This box keeps a pool robot's electrics dry at 3 m, where the pressure is 29 kPa. Datum: pool floor on the motor's axis, in mm.

Inside: lithium pack 112 x 67 x 20.4; motor 35.8 x 57, face down at z 90, with 13 boss, 5 shaft, two M3 holes 25 apart, whose flanged screws come from below and each seal on a 3 x 1 O-ring, and 13 W of heat; 104 x 42 board at z 134; 4 x 25 reed sensor upright at x -57.5 from z 100; two 13 x 4 shaft seals below the boss; two 3 mm water probes through the floor at x 50, y ±8.

The lid's inner face is at z 151.5. The box hangs under a ledge at z 147, round an opening 149 x 190 centred at y -12, by screws at x ±79, y -54 and 38, with 4 mm pegs at (79, -62) and (-79, 46). The pump's hood screws on at x ±45, y ±42, z 117. A drum, the pump's diverter, turns on the box at z 77.5 to 83 and must stay upright at depth. 100,000 a year.

Lithium cells call for a flame-retardant plastic, and the ears and screw bosses for a tough one: PC-ABS V0, injection moulded with 3 mm walls.

The box is 128 x 168 mm outside, so the water lifts its floor with 0.029 x 128 x 168 = 620 N. Four struts, two on each side of the motor, rise to 0.1 mm under the lid and set floor and lid against each other. Without them the floor would bow and tilt the drum's bearing.

The motor hangs in a well below the floor, with 0.4 to 1 mm round its can for potting that leads the heat to the water. Under it a nose holds both seals, and its outside, 17 mm across, is the drum's journal. The reed sensor stands in a blind well, so nothing pierces the wall for it.

A groove 3 x 1.95 mm takes a 2.5 mm cord, squeezed 22%. Twelve screw lobes surround it, each boss tied to the wall by a 2 mm rib.

The model, in build123d:

```python
"""Dry housing."""

import math
from build123d import *

WALL, MID, THIN = 3, 2.5, 2
DRAFT = 1
SLOPE, PIN_SLOPE = math.tan(math.radians(DRAFT)), math.tan(math.radians(0.6))
PILOT = {2.2: 1.75, 2.9: 2.3, 3.5: 2.8}  # cored holes for thread-forming screws
BOSS = {2.2: 5, 2.9: 6.2, 3.5: 7.4}
REED = (4, 25)
REED_AT = (-57.5, 0, 100)
BOX, BOX_Y, BOX_Z, BOX_RIM_Z, BOX_FLANGE = (128, 168, 12), -12, 126, 147, 4
LID_SCREWS = [(side * 70.5, y) for y in (-78, -30, 18, 58) for side in (1, -1)] + [(side * 26, y) for y in (-102.5, 78.5) for side in (1, -1)]
LOBE_D, LOBE_BLEND, LID_BOSS_Z, TIE_L = BOSS[2.9] + 0.6, 2, 137, 8  # the lobes for the lid's screws, on both flanges, and the bosses under them
UNIT_SCREWS = [(side * 79, y) for y in (-54, 38) for side in (1, -1)]
UNIT_PEGS = ((79, -62), (-79, 46))
UNIT_PEG_D = 4
EAR, EAR_X, EAR_HOLE, PEG_FLOAT = (21, 12), 73.5, 3.6, 0.8  # the second peg lies in a slot, which takes up the two mouldings' shrinkage
LID_Z = 154.5
FLOOR_RIBS_Y = (-78, -56, 56)
REAR_STRUT, REAR_STRUT_AT, STRUT_Z = (MID, 8), (30, 19.5), LID_Z - WALL - 0.1
GROOVE_W = 3
GROOVE_H = 1.95
MOTOR_D = 35.8
MOTOR_Z = 90
MOTOR_BOSS_D = 13
MOTOR_BOSS_H = 4
MOTOR_SCREW_X = 12.5
MOTOR_FLOOR, SEAL_W, NOSE_Z, NOSE_R, WELL_BORE_R = 3, 4, 76.5, 8.5, MOTOR_D / 2 + 0.4
SCREW_GLAND = (5.5, 0.75)
CELL_D, CELL_L, CELLS, PACK_Y = 18.6, 67, 6, -57
PROBES = ((50, -8), (50, 8))
PROBE_D = 3
MAIN_BOARD_Y = 45.5
MAIN_BOARD_Z = 134
MAIN_BOARD_HOLES = [(x, y) for x in (-48, 48) for y in (-17, 17)]
VANE_Z = 77.5
RING_Z = 83.4
RING_FLOAT = 0.5
HOOD_SCREWS, HOOD_TOWER_Z = [(x, y) for x in (-45, 45) for y in (-42, 42)], 117


def rectangle(width, length, radius=0, x=0, y=0):
    return [(x + u * width / 2, y + v * length / 2, radius) for u, v in ((-1, -1), (1, -1), (1, 1), (-1, 1))]


def outline(corners, grow=0.0):
    """The wire round corners (x, y and perhaps a radius), which run anticlockwise, moved outward by grow."""
    points, ends, edges = [Vector(*c[:2]) for c in corners], [], []
    for k, p in enumerate(points):
        a, b = (p - points[k - 1]).normalized(), (points[(k + 1) % len(points)] - p).normalized()
        p = p + Vector(a.Y + b.Y, -a.X - b.X) * (grow / (1 + a.dot(b)))
        if len(corners[k]) < 3 or not corners[k][2]:
            ends.append((p, p))
            continue
        radius, half = max(corners[k][2] + math.copysign(1, a.cross(b).Z) * grow, 0.5), math.acos(a.dot(b)) / 2
        ends.append((p - a * (radius * math.tan(half)), p + b * (radius * math.tan(half))))
        edges.append(Edge.make_three_point_arc(ends[-1][0], p + (b - a).normalized() * (radius / math.cos(half) - radius), ends[-1][1]))
    return Wire([Edge.make_line(ends[k - 1][1], ends[k][0]) for k in range(len(ends))] + edges)


def prism(corners, root, tip, grow=0.0, slope=SLOPE, plane=Plane.XY):
    """A drafted block over an outline, from root to tip along the plane's normal; it narrows toward the tip."""
    return Solid.make_loft([plane.offset(root) * outline(corners, grow), plane.offset(tip) * outline(corners, grow - slope * abs(tip - root))], ruled=True)


def rod(start, end, d, slope=0.0):
    """A cylinder, or with a slope a cone that is d across at its end and thicker at its start."""
    way = Vector(end) - Vector(start)
    plane = Plane(start, z_dir=way)
    return Solid.make_cone(d / 2 + slope * way.length, d / 2, way.length, plane) if slope else Solid.make_cylinder(d / 2, way.length, plane)


def posts(spots, root, tip, d):
    return [rod((x, y, root), (x, y, tip), d, SLOPE) for x, y in spots]


def holes(spots, z0, z1, d):
    add([rod((x, y, z0), (x, y, z1), d) for x, y in spots], mode=Mode.SUBTRACT)


def pilots(spots, mouth, floor, screw):
    """Cored holes, with draft, for thread-forming screws of that size."""
    add([rod((x, y, mouth), (x, y, floor), PILOT[screw] - PIN_SLOPE * abs(floor - mouth), PIN_SLOPE) for x, y in spots], mode=Mode.SUBTRACT)


def section(points, plane=Plane.XZ):
    with BuildSketch(plane) as sketch:
        Polygon(*points, align=None)
    return sketch.sketch


def both_sides(*shapes):
    return [copy for shape in shapes for copy in (shape, shape.mirror(Plane.YZ))]


def nearest(shape, spots):
    """The edges of a shape that pass nearest these spots."""
    def edge_at(spot):
        around = [edge for edge in shape.edges() if (edge @ 0.5 - Vector(spot)).length < edge.length + 2 * WALL]
        return min(around, key=lambda edge: edge.distance_to(spot))

    return list(dict.fromkeys(edge_at(spot) for spot in spots))


def blend(piece, radius, spots):
    fillet(nearest(piece, spots), radius)


def rounded(solid, level, radius):
    """The solid with the edges of its lowest (0) or highest (-1) face rounded."""
    return solid.fillet(radius, solid.faces().sort_by(Axis.Z)[level].edges())


def box_outline():
    return rectangle(*BOX, 0, BOX_Y)


def flange_sketch():
    with BuildSketch(Plane.XY.offset(BOX_RIM_Z)) as flange:
        with Locations((0, BOX_Y)):
            RectangleRounded(BOX[0] + 2 * BOX_FLANGE, BOX[1] + 2 * BOX_FLANGE, BOX[2] + BOX_FLANGE)
        with Locations(*LID_SCREWS):
            Circle(LOBE_D / 2)
        fillet(flange.vertices(Select.LAST), LOBE_BLEND)
    return flange.sketch


def nose_r(z):
    """The outside of the seals' seat, on which the diverter turns."""
    return NOSE_R + PIN_SLOPE * (z - VANE_Z)


floor, well, motor_screws = BOX_Z + WALL, WELL_BORE_R, [(side * MOTOR_SCREW_X, 0) for side in (1, -1)]
with BuildPart() as housing:
    add(rounded(prism(box_outline(), BOX_RIM_Z, BOX_Z), 0, 4))
    extrude(flange_sketch(), -4, taper=DRAFT)
    blend(housing, WALL / 2, [(BOX[0] / 2, BOX_Y, BOX_RIM_Z - 4)])
    add(posts(LID_SCREWS, BOX_RIM_Z - 1, LID_BOSS_Z, BOSS[2.9]))
    for x, y in LID_SCREWS:  # a rib ties each boss to the wall
        tie = rectangle(TIE_L, THIN, 0, x - math.copysign(TIE_L / 2, x), y) if abs(x) > BOX[0] / 2 else rectangle(THIN, TIE_L, 0, x, y - math.copysign(TIE_L / 2, y))
        add(prism(tie, BOX_RIM_Z - 1, LID_BOSS_Z))
    with BuildSketch(Plane.XY.offset(BOX_RIM_Z)):  # ears for the shell's ledge
        with Locations(*((math.copysign(EAR_X, x), y) for x, y in [*UNIT_SCREWS, *UNIT_PEGS])):
            RectangleRounded(*EAR, 2)
    extrude(amount=-WALL)
    add(rounded(prism(box_outline(), BOX_RIM_Z, floor, -WALL), 0, WALL / 2), mode=Mode.SUBTRACT)
    add(prism(box_outline(), BOX_RIM_Z, BOX_RIM_Z - GROOVE_H, 0.5 + GROOVE_W / 2, 0) - prism(box_outline(), BOX_RIM_Z, BOX_RIM_Z - GROOVE_H, 0.5 - GROOVE_W / 2, 0), mode=Mode.SUBTRACT)
    revolve(section([(0, floor), (well + MID + 0.6, floor), (well + MID, MOTOR_Z - 1), (well + 0.8, MOTOR_Z - MOTOR_FLOOR), (nose_r(MOTOR_Z - MOTOR_FLOOR), MOTOR_Z - MOTOR_FLOOR), (NOSE_R, VANE_Z),
                     (NOSE_R - 1, NOSE_Z), (0, NOSE_Z)]))
    add(prism(rectangle(THIN, 2 * NOSE_R + 4), MOTOR_Z - MOTOR_FLOOR + 1, RING_Z + RING_FLOAT))  # two ribs keep the diverter's ring down
    seals = MOTOR_Z - MOTOR_BOSS_H - 2 * SEAL_W
    revolve(section([(0, floor), (well + 0.6, floor), (well, MOTOR_Z), (MOTOR_BOSS_D / 2 + 0.6, MOTOR_Z), (MOTOR_BOSS_D / 2 + 0.02, MOTOR_Z - 1), (MOTOR_BOSS_D / 2 - 0.1, seals), (4, seals), (4, NOSE_Z), (0, NOSE_Z)]), mode=Mode.SUBTRACT)
    blend(housing, 1, [(0, well + MID + 0.6, BOX_Z), (0, well, MOTOR_Z)])  # both corners of the motor's well
    holes(motor_screws, MOTOR_Z - MOTOR_FLOOR, MOTOR_Z, 3.2)
    holes(motor_screws, MOTOR_Z - MOTOR_FLOOR, MOTOR_Z - MOTOR_FLOOR + SCREW_GLAND[1], SCREW_GLAND[0])
    add(posts([REED_AT[:2]], BOX_Z + 2, REED_AT[2] - THIN, REED[0] + 3.6))
    add(rod((*REED_AT[:2], floor + 1), REED_AT, REED[0] + 0.05, PIN_SLOPE), mode=Mode.SUBTRACT)  # a blind well for the reed sensor
    board = [(x, y + MAIN_BOARD_Y) for x, y in MAIN_BOARD_HOLES]
    add(posts(HOOD_SCREWS, BOX_Z + 1, HOOD_TOWER_Z, BOSS[2.9]) + posts(board, floor - 1, MAIN_BOARD_Z, BOSS[2.2]) + posts(PROBES, floor - 1, floor + 3, PROBE_D + 3.5))
    add([prism(rectangle(1.6, 40, 0, side * (CELLS * CELL_D / 2 + 1.1), PACK_Y), floor - 1, floor + 10) for side in (1, -1)])  # cradle for the pack
    add(both_sides(prism(rectangle(12, MID, 0, 29, PACK_Y + CELL_L / 2 + 1.6), floor - 1, STRUT_Z)))  # struts that carry the lid against the water's pressure
    add(both_sides(prism(rectangle(*REAR_STRUT, 0, *REAR_STRUT_AT), floor - 1, STRUT_Z, slope=PIN_SLOPE)))  # a second pair behind the motor keeps its well, and the diverter on its nose, upright at depth
    ribs = [rectangle(34, THIN, 0, 45, y) for y in FLOOR_RIBS_Y] + [rectangle(THIN, 82, 0, 54, -52), rectangle(THIN, 58, 0, 54, 40)]
    add(both_sides(*(prism(rib, BOX_Z + 2, BOX_Z - 6) for rib in ribs)))
    add(prism(rectangle(16, THIN, 0, PROBES[0][0] + 3), BOX_Z + 2, BOX_Z - 6))  # it breaks the wet film between the probes
    pilots(HOOD_SCREWS, HOOD_TOWER_Z, BOX_Z + 0.3, 2.9)
    pilots(board, MAIN_BOARD_Z, floor - 0.6, 2.2)
    holes(PROBES, BOX_Z, floor + 3, PROBE_D + 0.1)
    pilots(LID_SCREWS, BOX_RIM_Z, BOX_RIM_Z - 8.3, 2.9)
    holes(UNIT_SCREWS, BOX_RIM_Z, BOX_RIM_Z - WALL, EAR_HOLE)
    holes(UNIT_PEGS[:1], BOX_RIM_Z, BOX_RIM_Z - WALL, UNIT_PEG_D + 0.3)
    (x0, y0), (x1, y1) = UNIT_PEGS
    with BuildSketch(Plane((x1, y1, BOX_RIM_Z))):
        SlotCenterToCenter(2 * PEG_FLOAT, UNIT_PEG_D + 0.3, rotation=math.degrees(math.atan2(y1 - y0, x1 - x0)))
    extrude(amount=-WALL, mode=Mode.SUBTRACT)

result = housing.part
```
